We need the open box of a slide-in battery pack for a toy drone. A child pulls it out by its tail end, which also closes the drone's body. Datum: the plane where box and lid meet (z 0, lid side positive), y toward the tail from the middle of the drone, mm.

- Cell: 22.5 x 62.5 x 10, 26 g, centred at y 5. It sheds heat through the side away from the lid.
- Plug, in the lid: y 43 to 52, underside z 3.5. It must not drop.
- Bay: sides 25.4 apart, runners at z -12.2, a post's face at y -29.8.
- Catch ribs in the bay: inner faces at x ±14.9, front faces at y 39.
- Body: ends at y 48; the tray carries its outline on to y 64.

Without the plug's grip, it should let go at a pull of 5 to 12 N. 100,000 a year.

The pack must hold by itself and come out by hand, so the latch is moulded in. ABS suits it: it is springy enough for the snap fingers and takes cement at the lid.

Each finger is 1.2 mm thick and 5 mm high, and its barb sits about 9.5 mm from the root. Passing the rib bends it 0.5 mm, a strain of 1.5 x 1.2 x 0.5 / 9.5² = 1%. A 50 degree ramp on the barb lets it release; I estimate 7 to 10 N for the pair, to be tested.

The box is 25.2 mm wide with 1.1 mm walls. Its nose is rounded 2.6 mm to find the bay. Two stops hold the cell from behind and leave a gap for its leads, and a rib stands 0.15 mm under the plug. The floor is closed, 1.1 mm thick throughout. Three windows of 15 x 17 mm would bare the cell to the air. Once the pack is out, they would also bare a soft lithium pouch to a child's keys and pencils, and a pierced one can burn. The closed floor adds 0.0011 / 0.18 = 0.006 m²K/W to about 0.1 for the air film, and the cell still sheds its heat. Three ridges on the tail give the finger a grip. It all draws from an open-and-shut mould.

The part in FreeCAD (millimetres):

```python
"""Battery tray."""

import math
import FreeCAD as App
import Part
from FreeCAD import Vector

PIN_DRAFT = 0.6
RIB = 0.9
PLAY = 0.1
PLAN = [(0, 64), (6, 63.7), (10.6, 62.8), (13.4, 59.8), (14.8, 55.5), (16.2, 48), (17.3, 40), (18.4, 28), (19.6, 14), (20.7, 0), (21.5, -13),
        (21.8, -27), (21.1, -41), (18.9, -53), (16.4, -61), (12.6, -66.3), (7, -69.1), (0, -69.8)]
TAIL_Y, NOSE_Y, HALF_WIDTH = PLAN[0][1], PLAN[-1][1], max(x for x, _ in PLAN)
CANOPY_Z = -17
CANOPY = ((0, 0, 0, 0), (-7, 0.28, 0.4, 0.3), (-14, 1, 4, 2), (-16.6, 6, 22, 15), (CANOPY_Z, 14, 42, 35))
HATCH_Y = 48
HATCH_GAP = 0.05
PACK_HALF = 12.6
PACK_NOSE = -27.6
PACK_Z = -12.1
PACK_R = 2.6
TRAY_WALL = 1.1
FINGER_X, FINGER_T, FINGER_H, FINGER_END, BARB, CATCH_Y = 14.8, 1.2, 5, 35.7, 0.6, 39
PULL_RIDGES = ((50.5, -15.3), (53.3, -14.4), (56, -13.2))  # y, z
PACK_RIM = HATCH_Y + HATCH_GAP
CELL, CELL_Y, CELL_Z = (22.5, 62.5, 10), 5, PACK_Z + TRAY_WALL  # a 102260 cell over its protection board and wrap
CELL_END = CELL_Y + CELL[1] / 2
BOARD_Z, BOARD_T = 2.7, 0.8
BOARD_TOP = BOARD_Z + BOARD_T
POWER_Y = 29.5
POWER_MOUTH = 13.1
POWER_GAP = 0.3
PLUG_Y = POWER_Y + POWER_MOUTH + POWER_GAP


def tan(degrees):
    return math.tan(math.radians(degrees))


def drafted(points, root, tip, draft):
    """A solid on a counter-clockwise outline that narrows from its root to its tip."""
    less, inner = abs(tip - root) * tan(draft), []
    for a, b, c in zip(points[-1:] + points, points, points[1:] + points[:1]):
        u, v = (b - a).normalize(), (c - b).normalize()
        inner.append(b + (v - u) * (less / u.cross(v).z))
    wires = [Part.makePolygon([Vector(p.x, p.y, z) for p in ring + ring[:1]]) for ring, z in ((points, root), (inner, tip))]
    return Part.makeLoft(wires, True, True)


def slab(x, y, root, tip, draft=PIN_DRAFT):
    """A drafted rib or blade, x by y at its tip."""
    more = abs(tip - root) * tan(draft)
    x, y = x / 2 + more, y / 2 + more
    return drafted([Vector(-x, -y, 0), Vector(x, -y, 0), Vector(x, y, 0), Vector(-x, y, 0)], root, tip, draft)


def both_sides(half):
    return [*half, *((-x, y) for x, y in half[-2:0:-1])]


def mix(a, b, share):
    return tuple(p + (q - p) * share for p, q in zip(a, b))


def eased(rows, count=13):
    """Waterlines along the Bezier curve that has these rows as its corners: it never overshoots them."""
    def at(corners, t):
        return corners[0] if len(corners) == 1 else at([mix(a, b, t) for a, b in zip(corners, corners[1:])], t)
    return [at(rows, k / (count - 1)) for k in range(count)]


def waterline(points, spacing):
    """A closed cubic spline through the points, with the same tangent vector at its start and end."""
    steps = [0.0]
    for a, b in zip(spacing, spacing[1:] + spacing[:1]):
        steps.append(steps[-1] + math.dist(a, b))
    way = (points[1] - points[-1]).normalize() * ((points[1] - points[0]).Length / steps[1])
    # each point is a blend of three poles: eliminate forwards, then solve backwards
    rows = [(points[0] + way * (steps[1] / 3), 0.0)]
    knots = [steps[0], *steps, steps[-1]]
    for a, b, c, d, e, point in zip(knots, knots[1:], knots[2:], knots[3:], knots[4:], points[1:]):
        before = (d - c) ** 2 / ((d - a) * (d - b))
        after = (c - b) ** 2 / ((e - b) * (d - b))
        known, share = rows[-1]
        pivot = 1 - before - after - before * share
        rows.append(((point - known * before) * (1 / pivot), after / pivot))
    poles = [points[0], points[0] - way * ((steps[-1] - steps[-2]) / 3)]
    for known, share in reversed(rows):
        poles.append(known - poles[-1] * share)
    poles.append(points[0])
    curve = Part.BSplineCurve()
    curve.buildFromPolesMultsKnots(poles[::-1], [4] + [1] * (len(steps) - 2) + [4], steps, False, 3)
    return Part.Wire([curve.toShape()])


def skin(rings, inset, spacing):
    """A smooth solid through rings of points, from its open rim to its flat top; with an inset, the room in it."""
    sense = math.copysign(1, sum(a.cross(b).z for a, b in zip(rings[0], rings[0][1:])))
    up, wires = math.copysign(1, rings[-1][0].z - rings[0][0].z), []
    for k, ring in enumerate(rings):
        t, points = k / (len(rings) - 1), []
        for a, b, c, below, above in zip(ring[-1:] + ring, ring, ring[1:] + ring[:1], rings[max(k - 1, 0)], rings[min(k + 1, len(rings) - 1)]):
            along = (c - b).normalize() + (b - a).normalize()
            out = along.cross(above - below if k else Vector(0, 0, up)).normalize() * (sense * up)
            points.append(b - Vector(out.x, out.y, out.z * (1 - (1 - t) ** 8 - t ** 8) + up * t ** 8) * inset)
        wires.append(waterline(points, spacing))
    return Part.makeLoft(wires, True, False, False, 8)


def hull(levels, inset=0.0):
    """The drone's body on the box's side of z 0; with an inset, the room in it."""
    rings = [[Vector(x * (1 - side / HALF_WIDTH), NOSE_Y + nose + (y - NOSE_Y) * (1 - (nose + tail) / (TAIL_Y - NOSE_Y)), z) for x, y in both_sides(PLAN)]
             for z, side, nose, tail in eased(levels)]
    return skin(rings, inset, both_sides(PLAN))


def tail_end(y, lean=PIN_DRAFT):
    """All that lies behind the seam with the drone's body, which leans from the middle for draft."""
    corners = [(y, 0), (y + 30 * tan(lean), 30), (90, 30), (90, -30), (y + 30 * tan(lean), -30), (y, 0)]
    return Part.Face(Part.makePolygon([Vector(-30, v, z) for v, z in corners])).extrude(Vector(60, 0, 0))


def tail_cap(levels, inset=0.0):
    """One half of the pack's end; with an inset, the room in it, behind its front wall."""
    return hull(levels, inset).common(tail_end(PACK_RIM + inset)).Solids[0]


def pack_box(inset=0.0):
    """The cell's box: its round nose finds the bay from 2 mm off."""
    x, nose, end = PACK_HALF - inset, PACK_NOSE + inset, PACK_RIM + 0.6 + inset
    box = drafted([Vector(-x, nose, 0), Vector(x, nose, 0), Vector(x, end, 0), Vector(-x, end, 0)], 0, PACK_Z + inset, PIN_DRAFT)
    edges = [e for e in box.Edges if e.CenterOfMass.z < -1 and e.CenterOfMass.y < HATCH_Y - 1]
    return box.makeFillet(PACK_R - inset, edges)


room = tail_cap(CANOPY, TRAY_WALL).fuse(pack_box(TRAY_WALL))
for s in (-1, 1):  # stops behind the cell; its leads pass between them
    stop = slab(7, TRAY_WALL, PACK_Z, 0, 0.5)
    room = room.cut(stop.translated(Vector(s * (PACK_HALF - 3.5), CELL_END + 0.35 + TRAY_WALL / 2, 0)))

tray = tail_cap(CANOPY).fuse(pack_box())
for y, z in PULL_RIDGES:  # for the finger that pulls the pack out
    tray = tray.fuse(slab(13, RIB, PACK_Z + 1, z, 5).translated(Vector(0, y, 0)))
for s in (-1, 1):  # snap fingers: they bend 0.5, and their 50 degree ramps let go under a pull of 7 to 10 N
    outline = [Vector(s * (FINGER_X + x), y, 0) for x, y in ((-FINGER_T, FINGER_END), (-0.45, FINGER_END), (BARB, CATCH_Y - 1), (BARB, CATCH_Y - BARB / tan(50)),
                                                             (0, CATCH_Y), (0, PACK_RIM + 0.5), (-FINGER_T, PACK_RIM + 0.5))][::s]
    tray = tray.fuse(drafted(outline, 0, -FINGER_H, 0.5))
above = Part.makeBox(60, 120, 10, Vector(-30, -40, 0))
tray = tray.fuse(above).cut(above)  # makes the rim one flat face
tray = tray.cut(room)  # the floor stays closed: it keeps keys and pencils off the cell
# keeps the plug up in the lid
plug_rib = slab(TRAY_WALL, 4.6, CELL_Z - 0.1, BOARD_TOP - 1.5 * PLAY).translated(Vector(0, PLUG_Y + 3, 0))

result = tray.fuse(plug_rib)
Part.show(result)
```
